- Top platform of a drone, for a 200 g satellite receiver.
- It needs a flat area 170 mm across, free of screw heads.
- Four posts carry it, 99 mm from the centre on the two axes. Each has two M2.5 threads, 4 mm to either side of its axis.
- The screw heads are 4.5 mm across.
- Propeller tips stay at least 170 mm from the centre.
- Sun, dust and vibration; it should not disturb radio signals.
- Yearly need: 200.

A flat disc is enough. Phenolic laminate does not conduct, so it leaves the receiver's signal alone, and it routes cleanly from sheet. At 1.5 mm it carries 2 N between four posts with little sag.

The diameter is 212 mm. The eight 2.7 mm holes lie 99 mm out, so 5.6 mm of sheet remains outside them. Inside the screw heads a circle of 193 mm is free. The edge stays at least 64 mm from the nearest propeller tip.

There are no other holes. Buyers' receivers differ, and tape or a drilled hole suits each of them.

The model, in build123d:

```python
"""Deck."""

from build123d import *

CLEAR = {2.5: 2.7, 3: 3.2, 5: 5.2}
THIN_T = 1.5
DECK_D = 212
DECK_POST_AT = 99
POST_SCREWS = 8
UP = (Align.CENTER, Align.CENTER, Align.MIN)
QUARTERS = [Rot(0, 0, a) for a in (0, 90, 180, 270)]
DECK_POSTS = [quarter * Pos(0, DECK_POST_AT) for quarter in QUARTERS]


def plan(places, points):
    """The points of each place, seen from above."""
    return [tuple((place * Pos(*p)).position)[:2] for place in places for p in points]


POST_HOLES = [(-POST_SCREWS / 2, 0), (POST_SCREWS / 2, 0)]
DECK_HOLES = plan(DECK_POSTS, POST_HOLES)


def holes(d, points):
    with BuildSketch(mode=Mode.PRIVATE) as pattern:
        with Locations(*points):
            Circle(d / 2)
    return pattern.sketch


with BuildPart() as deck:
    Cylinder(DECK_D / 2, THIN_T, align=UP)
    extrude(holes(CLEAR[2.5], DECK_HOLES), THIN_T, mode=Mode.SUBTRACT)

result = deck.part
```
